Beside a drone's batteries, a power socket of 14.5 x 31.5 x 20 mm must stand upright on the hub's deck, its underside 10 mm above the deck, and bear a hand's push and pull of 100 N. From the socket's centre, the 2 mm deck has a 22 x 38 mm oval opening lined by a grommet that stands 1.2 mm high and reaches 1.2 mm past the opening, through which two 6.5 mm leads rise; 2.9 mm tapping screws come up from below 24.5 mm to each side along the socket, and the battery tray's edge is 16 mm away across it. It lives in sun and spray, and with two a craft 600 are needed a year.

Sun rules out ABS, so I take ASA, injection moulded. Everything forms with a straight pull of the two mould halves.

The housing is a shell with 2 mm walls, 30 x 58 mm at its foot and 26 mm high, open below so that it stands over the grommet. Its foot clears the battery tray by 1 mm. A well inside holds the socket with 0.05 mm a side at its floor. That floor is a ledge 1.5 mm wide all round, which takes the push; the leads pass through the opening within it. The socket is bonded in against the pull, and stands 4 mm out of the top.

Two square bosses of 6.5 mm take the screws in 2.3 mm pilot holes, 9 mm deep. Each boss is also hollowed from the top by 13 mm, since a solid one would sink the surface above it. The outer walls have 1.5° of draft.

CAD program (CadQuery, mm):

```python
"""Plug holder. Holds a battery socket upright in a well; hollow from below."""

import cadquery as cq

HOLDER = (30, 58, 26)
HOLDER_SCREW_Y = 24.5
SOCKET = (14.5, 31.5, 20)
SOCKET_Z = 10
HOLDER_WALL = 2
HOLDER_BOSS = 6.5
HOLDER_PILOT_D = 2.3

(width, length, height), wall = HOLDER, HOLDER_WALL


def rounded_block(size_x, size_y, radius, amount, taper=0, origin=(0, 0, 0)):
    profile = cq.Sketch().rect(size_x, size_y).vertices().fillet(radius)
    return cq.Workplane("XY", origin=origin).placeSketch(profile).extrude(amount, taper=taper)


holder = rounded_block(width, length, 4.5, height, taper=1.5)
holder = holder.cut(
    rounded_block(width - 2 * wall, length - 2 * wall, 4.5 - wall, height - wall, taper=1.5)
)
holder = holder.faces(">Z").edges().fillet(2)

holder = holder.union(
    rounded_block(
        SOCKET[0] + 2 * wall + 1,
        SOCKET[1] + 2 * wall + 1,
        3.5,
        SOCKET_Z - height,
        taper=1,
        origin=(0, 0, height - wall),
    )
)
holder = holder.cut(
    rounded_block(
        SOCKET[0] + 0.1, SOCKET[1] + 0.1, 2, height, taper=-0.7, origin=(0, 0, SOCKET_Z)
    )
)
holder = holder.cut(rounded_block(SOCKET[0] - 3, SOCKET[1] - 3, 2, SOCKET_Z))

for y in (-HOLDER_SCREW_Y, HOLDER_SCREW_Y):
    boss = rounded_block(
        HOLDER_BOSS, HOLDER_BOSS, 1.5, wall - height, taper=0.6, origin=(0, y, height - wall)
    )
    pilot = cq.Solid.makeCone(
        HOLDER_PILOT_D / 2 + 0.05, HOLDER_PILOT_D / 2 - 0.05, 9, pnt=cq.Vector(0, y, 0)
    )
    recess = cq.Solid.makeCone(1.5, 1.8, height / 2, pnt=cq.Vector(0, y, height / 2))
    holder = holder.union(boss).cut(cq.Workplane(obj=pilot)).cut(cq.Workplane(obj=recess))

result = holder
```
